- Joins the crossbar of a pull-out furnace platform to a drawer slide; one on each side.
- Datum: the crossbar's rear face, at mid-height; y runs to the rear.
- Crossbar: 40 mm high, 5 mm thick, welded across the arm's front end.
- Slide rail: 29.8 mm high, from y = 204 to 701. Its M4 screws come from the inner side at y = 239, 431 and 655, and reach 4.8 mm beyond the rail.
- The arm passes a window 57 mm high and 34 mm wide.
- Load: half of the 11 kg loaded carriage; count all of it at the front end. Drawn out, the rail's front 250 mm hang free.
- The crossbar gets too hot to touch; the arm is handled with gloves when the platform is lifted out.
- 120 a year.

Ahead of the slide the arm is a 204 mm cantilever with 54 N at its end, or 11 N m. A flat of 40 x 5 mm on edge has a section modulus of 1,333 mm³, so the stress is 8 MPa. Drawn out, the overhang grows to 454 mm and the stress to 18 MPa, even without the rail's help. Strength is ample, and the depth serves stiffness. At 40 mm the arm matches the crossbar for a full-height weld, covers the rail and passes the window with 8.5 mm to spare above and below.

The length of 704 mm runs 3 mm past the rail. Three M4 holes are tapped through the 5 mm, seven turns each, so no nuts are needed on the far side.

I take 304 because paint would suffer beside the hot crossbar and from handling. Bright flat bar already has the section; it is sawn to length, tapped, and polished after welding.

The model, in build123d:

```python
"""Carriage arm."""

from build123d import *

CROSS_Y = -150
FLAT_H = 40
FLAT_T = 5
SLIDE_Y = 59
SLIDE_L = 500  # length, shut
SLIDE_DX = [35, 227, 451]  # screw holes of the drawer rail, back from the front end
RIGHT = (1, 0, 0)
STANDING, HANGING = ((Align.CENTER, Align.CENTER, end) for end in (Align.MIN, Align.MAX))
CUT = Mode.SUBTRACT


def on(point, way, x=None):
    """A place at the point, with its z along the way."""
    return Location(Plane(point, x_dir=x, z_dir=way))


def block(x0, x1, y0, y1, z0, z1, mode=Mode.ADD):
    with Locations(((x0 + x1) / 2, (y0 + y1) / 2, (z0 + z1) / 2)):
        Box(abs(x1 - x0), abs(y1 - y0), abs(z1 - z0), mode=mode)


def boss(points, way, d, length, mode=Mode.ADD):
    with Locations(*[on(p, way) for p in points]):
        Cylinder(d / 2, length, align=STANDING, mode=mode)


def drill(points, way, d, depth):
    boss(points, way, d, depth, CUT)


ARM_Y = CROSS_Y + FLAT_T
ARM_END = SLIDE_Y + SLIDE_L
ARM_SCREW_YS = [SLIDE_Y + y - ARM_Y for y in SLIDE_DX]

with BuildPart() as arm:
    block(0, FLAT_T, 0, ARM_END - ARM_Y, -FLAT_H / 2, FLAT_H / 2)
    drill([(0, y, 0) for y in ARM_SCREW_YS], RIGHT, 4, FLAT_T)

result = arm.part
```
